Base of a plate cutter's carriage: rides on a rail, carries boom, drive and electrics. Datum: x from the rail's middle, y from the boom's front face, mm.

- Roller spigots, 18.96 diameter, 11 long: (−150.65, −240), (−150.65, 70), (150.65, −238), (150.65, 72).
- Upright boom support, 12 thick, centred on y −19: M6 at x ±40, ±110; 5 mm pins at x ±75.
- Pinion, 22 across, at (−87, −105), swinging 3.5. M5 pivots (−97, −55), (−97, −147); M5 spring post (−138, −168).
- M8 stop lug (−145, −83).
- M4, electrical plate: x 0, ±115, y 87. M4, earths: x −120, −98, −76, y −255. M4, clips: (−68, −216), (−23, −150), (−60, 51).
- M3, relay board: x −15, 55, 125, y −250, −180.
- Housing inside: x ±168.5, y −276.5 to 113.5; M4 sideways at y −200, −60, −8, 30, 95.
- Load: 37 kg; roll 150 N·m, on rods 260 apart.
- 300 yearly.

Everything on the carriage takes its position from this plate, so it is one flat piece of 6061-T6, 12 mm thick, with its holes milled together.

Roll and half the weight put 150 / 0.26 + 182 = 759 N on one side. If the roller nearer the boom support took it all, 89 mm away, a 100 mm strip of plate would see 759 x 89 / 2,400 mm³ = 28 MPa.

The thickness also takes M4 threads in the edges for the housing, and gives the 11 mm roller spigots their full depth.

A 30 mm hole passes the pinion. At full swing its teeth reach 11 + 3.5 = 14.5 mm from centre, inside the 15 mm radius.

The screws for the boom support and spring post are countersunk from below, which keeps the underside flush. At 336.2 x 387 mm, the outline leaves 0.4 mm a side and 1.5 mm front and rear inside the housing.

The part in build123d (millimetres):

```python
"""Chassis."""

from collections import namedtuple
from math import cos, radians, sin
from build123d import *

RAIL_EDGE = 132
ROD_SINK = 2
RAIL_ROD_X = RAIL_EDGE - ROD_SINK
LUG_X = -145
LUG_Y = -83
MODULE = 1
PINION_TEETH = 20
PITCH_R = MODULE * PINION_TEETH / 2
RAIL_RACK_X = -97
CABLE_D = 6
CLIP_REACH = 8
PLATE_T, CHASSIS_Z = 12, 225
CHASSIS_W, CHASSIS_FRONT, CHASSIS_REAR, CHASSIS_R = 336.2, -275, 112, 6
SUPPORT_Y = -13
SUPPORT_SCREWS, SUPPORT_DOWELS, DOWEL_D, DOWEL_L = (-110, -40, 40, 110), (-75, 75), 5, 16
ROLLER_REACH = 20.65
SPIGOT_D = 19
THROW = 2  # takes up the 1.5 by which the extruded rail's width may stray either way
RAIL_ROLLERS = [(s * (RAIL_ROD_X + ROLLER_REACH), y) for s in (-1, 1) for y in (-240, 70)]  # the fixed pair runs on the rod beside the rack
Y_PINION = RAIL_RACK_X + PITCH_R, -105  # on the chassis
SWING_ENDS = (-76, 62)
PIVOT = (-PITCH_R, 50)
GUIDE = (-PITCH_R, -42)
TAB_W = 26
TAB_V = SWING_ENDS[0] + TAB_W / 2
POST_U = -51
PINION_HOLE = 30
HOUSE_SCREWS = [(y, CHASSIS_Z + PLATE_T / 2) for y in (-200, -60, 95)]
ARCH_Y = 11
ARCH_SCREWS = [(ARCH_Y + s * 19, CHASSIS_Z + PLATE_T / 2) for s in (-1, 1)]
TRAY_Y = 104
TRAY_SCREWS = [(x, TRAY_Y - 17) for x in (-115, 0, 115)]
BOARD_L = 150
BOARD_W = 80
BOARD_AT = (55, -215)
BOARD_SCREWS = [(u * (BOARD_L / 2 - 5), v * (BOARD_W / 2 - 5)) for u in (-1, 0, 1) for v in (-1, 1)]
CHASSIS_EARTHS = [(-120 + 22 * k, -255) for k in range(3)]  # a screw each for the wires from inlet, housing and supply
MAINS_CLIPS = ((-68, -205, -90), (-34, -150, 0), (-60, 62, -90))
UP = (0, 0, 1)
DOWN = (0, 0, -1)
LOW = Align.CENTER, Align.CENTER, Align.MIN
CORE = {1.6: 1.25, 3: 2.5, 4: 3.3, 5: 4.2, 6: 5, 8: 6.8, 10: 9}
CLEAR = {3: 3.4, 4: 4.5, 5: 5.5, 6: 6.6, 8: 9}
SINK = {3: 6.72, 4: 8.96, 5: 11.2, 6: 13.44}  # ISO 10642 heads
REAM_STOCK, REAM_ROOM = 0.2, 1
Holes = namedtuple("Holes", "at along d depth through tap tap_depth sink ream", defaults=(True, 0, 0, 0, False))


def plain(at, along, d, depth, through=True):
    return Holes(at, along, d, depth, through)


def sunk(at, along, m, depth):
    return Holes(at, along, CLEAR[m], depth, sink=SINK[m])


def reamed(at, along, d, depth, through=True):
    return Holes(at, along, d, depth, through, ream=True)


def tapped(at, along, m, thread, depth=None):
    """Tapped right through, or blind where a drilled depth is given."""
    return Holes(at, along, CORE[m], depth or thread, depth is None, m, thread)


def drill(rows):
    """Cuts the holes into the part that is being built."""
    for row in rows:
        with Locations(*[Plane(p, z_dir=row.along) for p in row.at]):
            if not row.tap or row.depth > row.tap_depth:
                Cylinder(row.d / 2, row.depth, align=LOW, mode=Mode.SUBTRACT)
            if row.tap:
                Cylinder(row.tap / 2, row.tap_depth, align=LOW, mode=Mode.SUBTRACT)
            if row.ream and not row.through:
                Cylinder((row.d - REAM_STOCK) / 2, row.depth + REAM_ROOM, align=LOW, mode=Mode.SUBTRACT)
            if row.sink:
                Cone(row.sink / 2, row.d / 2, (row.sink - row.d) / 2, align=LOW, mode=Mode.SUBTRACT)


def on_chassis(u, v, z):
    return Y_PINION[0] + u, Y_PINION[1] + v, z


def drive_holes(place):
    return [tapped([place(*p, PLATE_T) for p in (PIVOT, GUIDE)], DOWN, 5, PLATE_T), sunk([place(POST_U, TAB_V, 0)], UP, 5, PLATE_T)]


def clip_screw(x, y, angle, d=CABLE_D):
    """Where the screw of a P-clip stands, for a cable at x, y."""
    return x + (d / 2 + CLIP_REACH) * cos(radians(angle)), y + (d / 2 + CLIP_REACH) * sin(radians(angle))


CHASSIS_SEATS = RAIL_ROLLERS[:2] + [(x, y + THROW) for x, y in RAIL_ROLLERS[2:]]
SUPPORT_MID = SUPPORT_Y - PLATE_T / 2
CHASSIS_HOLES = [
    *drive_holes(on_chassis),
    sunk([(x, SUPPORT_MID, 0) for x in SUPPORT_SCREWS], UP, 6, PLATE_T),
    reamed([(x, SUPPORT_MID, PLATE_T) for x in SUPPORT_DOWELS], DOWN, DOWEL_D - 0.02, DOWEL_L / 2, False),
    plain([(LUG_X, LUG_Y, PLATE_T)], DOWN, CLEAR[8], PLATE_T),
    tapped([(x, y, PLATE_T) for x, y in (*TRAY_SCREWS, *CHASSIS_EARTHS, *[clip_screw(*clip) for clip in MAINS_CLIPS])], DOWN, 4, PLATE_T),
    tapped([(BOARD_AT[0] + x, BOARD_AT[1] + y, PLATE_T) for x, y in BOARD_SCREWS], DOWN, 3, PLATE_T),
    *[tapped([(s * CHASSIS_W / 2, y, PLATE_T / 2) for y, _ in HOUSE_SCREWS + ARCH_SCREWS], (-s, 0, 0), 4, 10, 13) for s in (1, -1)]]


def chassis_outline():
    with BuildSketch() as outline:
        with Locations((0, (CHASSIS_FRONT + CHASSIS_REAR) / 2)):
            RectangleRounded(CHASSIS_W, CHASSIS_REAR - CHASSIS_FRONT, CHASSIS_R)
    return outline.sketch


outline = chassis_outline()
seats = CHASSIS_SEATS
pinion = Y_PINION
holes = CHASSIS_HOLES

with BuildPart() as plate:
    extrude(outline, PLATE_T)
    with Locations(*seats):
        Hole(SPIGOT_D / 2)
    with Locations(pinion):
        Hole(PINION_HOLE / 2)
    drill(holes)

result = plate.part
```
